Lid of a swinging gear case that carries a robot's drive wheel. It also forms the arm's outer pivot. Datum: pivot axis; s runs toward the wheel, heights from the motor's face (mm).

- Case: ends of radius 14.2 at s 0 and 54.2. Its rim is at height 14.3 beyond s 30 and slopes down to 10.2 at s 0.
- Case bosses with 1.85 bores: (46, ±13) and (−10.5, 0).
- Pins, 2 in diameter, at s 12, 25 and 38.8, end at heights 12, 13 and 16.2. Their gears top out at 6.8, 9.9 and 14. Support the free ends.
- The last pin carries up to 51 N between its two ends, the others less.
- A wheel gear at s 54.2 tops out at 14, with a gate stub up to 0.5 high at radius 9.
- Pivot bearing: bore 6.2, from height 18.2 to 20.2. A spring pulls the arm with 20 N.
- Over the wheel half, a wall stands at height 18.2.
- Grease stays in, hair out.
- 60,000 a year.

A plain lid would close the case, but this one also holds three pins and a pivot, so position matters most. I mould it in ABS, 1.5 mm thick, following the sloping rim.

Case and cover are separate mouldings and will not shrink exactly alike. Only one pin may locate the cover, and I choose the last, which carries most. Its hole is round, and the other two are slots 0.3 mm longer than wide. All three are countersunk, to find the pins at assembly. A boss over the last pin reaches height 17.3, clear of the wall.

The pivot is a journal 6 mm in diameter and 2.4 mm long, on a hollow column of 8.4 mm. Ribs of 1.6 mm brace it along the arm against the spring and across it against side loads.

A ring 0.5 mm deep lets the gear's gate stub run clear. Three small screws close the lid.

The part in OpenSCAD (millimetres):

```openscad
/* Arm cover. */

$fn = 96;
eps = 0.01;

RIB = 1.6;
DRAFT = 1.0;
SMALL_HOLE = 2.5;
SMALL_BOSS_D = 4.8;
PIN_D = 2;
PIN_L = 12;
PIN_LEAD_IN = 0.4;
PIN_FLOAT = 0.3;
// gears: module, teeth, profile shift
PINION = [0.5, 12, 0.3];
FIRST_WHEEL = [0.5, 36, -0.3];
FIRST_PINION = [0.5, 14, 0.3];
SECOND_WHEEL = [0.5, 38, -0.3];
SECOND_PINION = [0.6, 13, 0.3];
THIRD_WHEEL = [0.6, 33, -0.3];
THIRD_PINION = [0.7, 12, 0.3];
AXLE_WHEEL = [0.7, 32, -0.3];
AXLE_GATE_R = 9;
GATE_TRACK_W = 2.6;
GATE_TRACK_DEPTH = 0.5;
CASE_COVER = 1.5;
END_PLAY = 0.3;
TIERS = [[1.9, 4.1], [4.4, 6.8], [7.1, 9.9], [10.2, 14]];  // the gears' planes, from the motor's face

function centres(a, b) = a[0] * (a[1] + b[1]) / 2;

WHEEL_STAGES = [
    [PINION, FIRST_WHEEL],
    [FIRST_PINION, SECOND_WHEEL],
    [SECOND_PINION, THIRD_WHEEL],
    [THIRD_PINION, AXLE_WHEEL]
];

// The axes of the gear train lie along x, from the motor on.
function train(n) = n == 0 ? 0 : train(n - 1) + centres(WHEEL_STAGES[n - 1][0], WHEEL_STAGES[n - 1][1]);

WHEEL_AXES = [for (n = [0 : len(WHEEL_STAGES)]) train(n)];
ARM_L = WHEEL_AXES[4];
ARM_R = 14.2;
ARM_X = 121.8;
ARM_RIM = TIERS[3][1] + END_PLAY;
ARM_KNEE = 30;
ARM_TAPER = 0.136;
ARM_SCREWS = [[46, 13], [46, -13], [-10.5, 0]];
ARM_PIN_Z = [0, 1, 4.2];
TRUNNION_D = 6;
shoulder = 139.8 - ARM_X;

// The arm grows slimmer toward its pivot.
function arm_rim(s) = ARM_RIM - max(ARM_KNEE - s, 0) * ARM_TAPER;

function arm_screw_seat(point) = arm_rim(point[0]) + CASE_COVER + (point[0] < ARM_KNEE ? 0.4 : 0);

// A round of diameter d at height start, drawn to height end, narrowing on its way.
module round_prism(d, start, end, taper = DRAFT) {
    h = abs(end - start);
    r = d / 2;
    tip = r - h * tan(taper);
    translate([0, 0, min(start, end)])
        cylinder(h = h, r1 = start < end ? r : tip, r2 = start < end ? tip : r);
}

// It takes the free end of an idler's pin, which a countersink leads in. With play it is a slot along x.
module pin_hole(x, mouth, floor, play = 0) {
    r = PIN_D / 2 + 0.02;
    hull()
        for (side = [-1, 1])
            translate([x + side * play / 2, 0, mouth])
                cylinder(h = floor - mouth, r = r);
    hull()
        for (side = [-1, 1])
            translate([x + side * play / 2, 0, mouth - eps])
                cylinder(h = PIN_LEAD_IN + eps, r1 = r + PIN_LEAD_IN + eps, r2 = r);
}

// A ring in the cover, in which what is left of a wheel's gate runs clear.
module gate_track(x, radius, face) {
    translate([x, 0, face - eps])
        linear_extrude(GATE_TRACK_DEPTH + eps)
            difference() {
                circle(d = 2 * radius + GATE_TRACK_W);
                circle(d = 2 * radius - GATE_TRACK_W);
            }
}

// A profile in y and z between two drafted sides.
module rib(points, width, start, end) {
    foot = width / 2;
    top = foot - (end - start) * tan(DRAFT);
    intersection() {
        rotate([90, 0, 90])
            linear_extrude(width + 2, center = true)
                polygon(points);
        rotate([90, 0, 0])
            linear_extrude(100, center = true)
                polygon([[-foot, start], [foot, start], [top, end], [-top, end]]);
    }
}

module arm_slab(low, high) {
    stations = [-45, ARM_KNEE, 100];
    rotate([90, 0, 0])
        linear_extrude(100, center = true)
            polygon(concat(
                [for (s = stations) [s, arm_rim(s) + low]],
                [for (i = [2 : -1 : 0]) [stations[i], arm_rim(stations[i]) + high]]
            ));
}

module plate() {
    intersection() {
        linear_extrude(2 * ARM_RIM) {
            hull()
                for (x = [0, ARM_L])
                    translate([x, 0]) circle(ARM_R - 0.1);
            for (i = [0, 1])
                translate(ARM_SCREWS[i]) circle(d = SMALL_BOSS_D);
        }
        arm_slab(0, CASE_COVER);
    }
}

module journal() {
    round_prism(8.4, arm_rim(0) + 0.7, shoulder);
    // braces the journal when the robot is leant on
    rib([
        [-12.8, arm_rim(0) + 0.7], [12.8, arm_rim(0) + 0.7], [12.8, arm_rim(0) + 2.2],
        [3, shoulder - 1], [-3, shoulder - 1], [-12.8, arm_rim(0) + 2.2]
    ], RIB, arm_rim(0), shoulder);
    // and against the spring's pull
    rotate([0, 0, -90])
        rib([
            [-7.6, arm_rim(-7.6) + 0.7], [24, arm_rim(24) + 0.7], [24, arm_rim(24) + CASE_COVER],
            [3, shoulder - 1], [-3, shoulder - 1], [-7.6, arm_rim(-7.6) + 2.2]
        ], RIB, arm_rim(-7.6), shoulder);
    // the outer journal
    round_prism(TRUNNION_D, shoulder - eps, shoulder + 2.4, 0);
}

module pin_boss(x, mouth, top) {
    translate([x, 0, 0]) {
        round_prism(4.6, arm_rim(x) + 0.7, mouth);
        if (top > arm_rim(x) + CASE_COVER + 0.5)
            round_prism(4.6, ARM_RIM + CASE_COVER - eps, top);
    }
}

difference() {
    union() {
        plate();
        journal();
        translate(ARM_SCREWS[2])
            round_prism(SMALL_BOSS_D, arm_rim(ARM_SCREWS[2][0]) + 0.7, arm_screw_seat(ARM_SCREWS[2]), 0);
        for (i = [0 : 2])
            pin_boss(WHEEL_AXES[i + 1], TIERS[i + 1][1] + 0.1, ARM_PIN_Z[i] + PIN_L + 1.1);
    }
    round_prism(3.4, shoulder + 2.4 + eps, arm_rim(0) + CASE_COVER);
    for (i = [0 : 2])  // the most loaded pin locates the cover
        pin_hole(WHEEL_AXES[i + 1], TIERS[i + 1][1] + 0.1, ARM_PIN_Z[i] + PIN_L + 0.1, i < 2 ? PIN_FLOAT : 0);
    gate_track(ARM_L, AXLE_GATE_R, ARM_RIM);
    for (point = ARM_SCREWS)
        translate(point) cylinder(h = shoulder, d = SMALL_HOLE);
}
```
